A toy robot's arm rocks through 17° on this pin, which a child pushes into the body's side and then snaps the arm over. Measured outwards from the body's side face, the socket is 4.0 mm across and 5.5 mm deep, and the arm, with an eye of 4.25 mm, lies from 7.25 to 12.75 mm; a link on the arm's far end already holds it sideways in normal use. The pin takes up to 4 N across it at the arm, must let the arm be pulled off and the pin be pulled out for each of at least 30 rebuilds, and is wanted 400,000 times a year.

Three jobs lie in a row on this pin: grip the body, space the arm, and keep it on. In ABS they make one moulding.

The shank goes 5.2 mm into the socket, and its last 3 mm has four round ribs, 0.06 mm tight, that spring back at every rebuild. A 5.6 mm collar reaches 7.0 mm and leaves the arm 0.25 mm of play. The journal is 4.0 mm across. At the body's face the bending stress is about 7 MPa (4 N x 10 mm on 3.95 mm).

The end at 19.5 mm is slit 9 mm deep, and its barbs close 0.3 mm each to pass the eye. Prongs this long strain only about 1%. The barbs stand well beyond the arm on purpose: close behind it, the slit would run through the whole journal, while here the arm keeps over 3 mm of solid pin. The barbs are oval, so they are round when closed, and a 30° back lets the arm off again. The slit opens with the mould.

The part in CadQuery (millimetres):

```python
"""Shoulder pin. Its collar spaces the arm off the body at z = 0; the split end keeps the arm on. Its prongs pass the eye with 1% strain, and let go at 5 N."""

import math
import cadquery as cq

HOLE = 4.0  # every socket
PIN = 3.95  # the plain part of a pin in a socket
PIVOT = 4.25  # an eye that turns on a pin of 4
FIT = 0.06  # interference over the round ribs: about 45 N, and below yield; their steel is tuned to the sockets at the first shots
ROUND_RIB = (0.35, 1.5)  # a rib's height and foot
RIB_TOP = 0.02  # what comes off a rib's crest, so that it bears on a land
GRIP = 3.0  # the ribbed length of a pin
RELIEF = 0.2
PLAY = 0.25  # end play of what turns
LEAD = 0.4  # lead-in chamfer
PIN_HEAD = 5.6
BARB_BEND, BARB_BACK = 0.3, 30  # how far a split pin's prongs close to pass their hole, and the angle that lets them out again
BODY_X = 24
SHANK_L = 5.2
FRAME_X, FRAME_T = 24.4, 6.6  # inner face and thickness of brackets and rails
ARM_X = FRAME_X + FRAME_T + PLAY  # inner faces of cranks and arms
SHOULDER_END, SHOULDER_SLIT = 43.5, (1.3, 9)


def turned(profile):
    """A half section of (radius, z) points, revolved about z."""
    return cq.Workplane("XZ").polyline(profile).close().revolve(360, (0, 0), (0, 1))


def peg(hole, root, tip):
    """A ribbed peg for a hole of this size, from root down to tip."""
    r, crest = (hole - RELIEF) / 2, (hole + FIT) / 2
    point = crest + RIB_TOP
    high, foot = ROUND_RIB
    rib = (
        cq.Workplane("XY", origin=(0, 0, tip))
        .moveTo(point - high, foot / 2)
        .threePointArc((point, 0), (point - high, -foot / 2))
        .close()
        .extrude(root - tip)
        .intersect(turned([(0, root), (crest, root), (crest, tip + 0.8), (r - 0.05, tip + 0.3), (0, tip + 0.3)]))
    )
    pin = turned([(0, root), (r, root), (r, tip + 0.3), (r - 0.3, tip), (0, tip)])
    for angle in (0, 90, 180, 270):
        pin = pin.union(rib.rotate((0, 0, 0), (0, 0, 1), angle))
    return pin


def oval_barbs(profile):
    """Barbs for a pin that is slit across y: a round profile, set off to each side by the prongs' travel, so that the closed barbs are round and pass their hole."""
    barb = turned([(0, profile[0][1]), *profile, (0, profile[-1][1])])
    return barb.translate((0, -BARB_BEND, 0)).union(barb.translate((0, BARB_BEND, 0)))


r, collar, end = PIN_HEAD / 2, ARM_X - PLAY - BODY_X, SHOULDER_END - BODY_X
barb, root = PIVOT / 2 - 0.02, HOLE / 2 - BARB_BEND - 0.1
back = (barb - root) / math.tan(math.radians(BARB_BACK))
shank = GRIP - SHANK_L  # where the plain part meets the ribbed end

result = (
    turned([
        (0, shank), (PIN / 2, shank), (PIN / 2, 0), (r, 0), (r, collar), (HOLE / 2, collar),
        (HOLE / 2, end - LEAD), (HOLE / 2 - LEAD, end), (0, end),
    ])
    .union(peg(HOLE, shank, -SHANK_L))
    .union(oval_barbs([(root, end - 1.5 - back), (barb, end - 1.5), (barb, end - 1.2), (root - 0.1, end)]))
    .cut(
        cq.Workplane("XY", origin=(0, 0, end - SHOULDER_SLIT[1]))
        .rect(PIN_HEAD, SHOULDER_SLIT[0])
        .extrude(SHOULDER_SLIT[1])
    )
)
```
